The bed of a laser cutter is divided into closed extraction zones, so that air is drawn down only where the head is cutting. This part forms the floor and both cross walls of the zone at a bed module's end.

- Space: 1,050 mm between an 80 mm high cross member and the 200 mm high end tube; 2,680 mm between the bed's side walls, which close its ends.
- Heights from the tub's underside: end tube's top 190 mm; slat carriers' lower edge 70 mm.
- The four slat carriers are 10 mm thick, run across both walls at ±400 and ±980 mm from the middle, and drop in from above.
- M16 bolts inside the end tube, at ±750 mm and 90 mm high, must be reached with a socket from inside the zone.
- Air may enter only from above: 5,100 m³/h at 0.4 m/s or more.
- Hot slag falls in, and is caught by a loose steel tray, 1,030 x 2,470 mm and 60 mm high, which lies on the tub's floor and is lifted out from above. 160 a year.

A single sheet with two folds makes floor and walls without a seam along the bottom, and only its edges are left to weld tight. It is 3 mm S235, laser-cut flat with all openings and folded to a channel 1,050 mm wide, 190 mm high and 2,680 mm long. The walls end level with the end tube.

The plan area is 2.81 m², so 5,100 m³/h comes down at 0.50 m/s.

Each wall has four slots, 11 mm wide and open at the top, which start 70 mm up. The 10 mm carriers drop in with 1 mm of play, and little air leaks past them.

Only the wall on the end tube has two 36 mm holes, at ±750 mm. They let a socket through to the M16 bolts. Behind them is the end tube, so they do not join this zone to the next. At the bed's outer ends, that tube's unused bolt holes would let in a little air, which the brief forbids: two of 17.5 mm at each end, 4.8 cm² together. So each is closed before the bed is used, with an M16 x 35 screw, put in through the 36 mm hole, and a nut outside. Head and nut are 24 mm wide, and cover the hole all round. This takes four screws and four nuts a bed. The model below is of the tub alone, without these screws and nuts and the slag tray.

The part in FreeCAD (millimetres):

```python
"""End zone tub."""

import math
import FreeCAD as App
import Part
from FreeCAD import Vector


def paired(*values):
    return sorted({sign * v for v in values for sign in (-1, 1)})


SECTION = 3150
BED_Y = 1340
BED_BOTTOM = 70
CROSS_BOX_W, CROSS_BOX_H = 100, 80  # EN 10219 hollow section
BED_END_BOX_W, BED_END_BOX_H = 100, 200
CROSS_X, BED_END_X = paired(0, 1950), SECTION - BED_END_BOX_W / 2
BED_BOLT_Y = paired(750)
SPANNER_HOLE = 36
COMB_Y, COMB_BOTTOM, COMB_T = paired(400, 980), BED_BOTTOM + CROSS_BOX_H, 10
TUB_Z, TUB_T = (80, BED_BOTTOM + BED_END_BOX_H), 3
END_TUB_W = BED_END_X - CROSS_X[-1] - CROSS_BOX_W
SLAT_PLAY = 1
AHEAD = Vector(1, 0, 0)


def bend_radius(t):
    return t if t < 6 else 1.25 * t


def folded_line(width, bottom, top, radius):
    """One side of the folded sheet in the XZ plane: down, across and up, with round corners."""
    x = width / 2
    m = radius * (1 - math.sqrt(0.5))
    left = [
        Vector(-x, 0, top),
        Vector(-x, 0, bottom + radius),
        Vector(-x + m, 0, bottom + m),
        Vector(-x + radius, 0, bottom),
    ]
    right = [Vector(-p.x, 0, p.z) for p in left]
    return [
        Part.LineSegment(left[0], left[1]).toShape(),
        Part.Arc(left[1], left[2], left[3]).toShape(),
        Part.LineSegment(left[3], right[3]).toShape(),
        Part.Arc(right[3], right[2], right[1]).toShape(),
        Part.LineSegment(right[1], right[0]).toShape(),
    ]


def channel(width, height, t):
    radius, x = bend_radius(t), width / 2
    outside = folded_line(width, 0, height, radius + t)
    inside = folded_line(width - 2 * t, t, height, radius)
    right_top = Part.LineSegment(Vector(x, 0, height), Vector(x - t, 0, height)).toShape()
    left_top = Part.LineSegment(Vector(-x + t, 0, height), Vector(-x, 0, height)).toShape()
    return Part.Face(Part.Wire(outside + [right_top] + inside[::-1] + [left_top]))


def zone_tub(width):
    """Floor and both partitions of one extraction zone, welded tight between the bed's sides: air gets in only from above."""
    height, notch = TUB_Z[1] - TUB_Z[0], COMB_BOTTOM - TUB_Z[0]
    section = channel(width, height, TUB_T).translated(Vector(0, -BED_Y, 0))
    tub = section.extrude(Vector(0, 2 * BED_Y, 0))
    slot = COMB_T + SLAT_PLAY
    for y in COMB_Y:  # for the combs
        tub = tub.cut(Part.makeBox(width, slot, height, Vector(-width / 2, y - slot / 2, notch)))
    return tub


def make_end_zone_tub():
    """The wall toward +x lies on the bed's end, and lets a spanner through to the bolts in that closed tube."""
    tub = zone_tub(END_TUB_W)
    z = BED_BOTTOM + BED_END_BOX_H / 2 - TUB_Z[0]
    for y in BED_BOLT_Y:
        tub = tub.cut(Part.makeCylinder(SPANNER_HOLE / 2, TUB_T, Vector(END_TUB_W / 2 - TUB_T, y, z), AHEAD))
    return tub


result = make_end_zone_tub()
Part.show(result)
```
